A narrow deck strip on each side of a bench machine is bolted to a bulkhead at its rear, and needs a support under its front end that holds it 13 mm above the plate below. On the support's axis an M5 screw comes up through a clearance hole in that plate into the strip's thread, and clamps the stack with up to 14.2 mm² × 320 MPa = 4.5 kN, far more than the 20 N of a hand on the strip. On the right side a drag chain swings to within 9 mm of this axis; the place is dry and covered, at 18 to 26 °C, and the yearly need is 120.

A plain sleeve does this job, and a lathe makes it complete: turned, drilled and parted from 6061 bar, then faced to its length of 13 mm. That length is the one size that matters, since it levels the strip with its fixing at the rear.

The bore of 5.5 mm clears the M5 screw. The outside is 14 mm across, which leaves 2 mm to the chain where it swings closest. With 0.3 mm chamfers on the outer rims, each end bears on a ring from 5.5 to 13.4 mm, or 117 mm². The screw's 4.5 kN then presses with 38 MPa, which 6061-T6 and the aluminium plates bear easily.

The sleeve is round and alike at both ends, so it can't be fitted wrongly. It is anodised black.

The model, in CadQuery:

```python
"""Deck spacer."""

import cadquery as cq

CLEAR = {2: 2.4, 3: 3.4, 4: 4.5, 5: 5.5, 6: 6.6, 8: 9}
SLEEVE_EDGE = 0.3
DECK_TOP = 405
DECK_T = 15
DECK_Z = DECK_TOP - DECK_T
SUB_TOP = 377
SPACER_D = 14
bore = CLEAR[5]
d = SPACER_D
length = DECK_Z - SUB_TOP

result = (
    cq.Workplane("XY")
    .circle(d / 2)
    .extrude(length)
    .edges("%CIRCLE")
    .chamfer(SLEEVE_EDGE)
    .faces(">Z")
    .workplane(centerOption="CenterOfMass")
    .hole(bore)
)
```
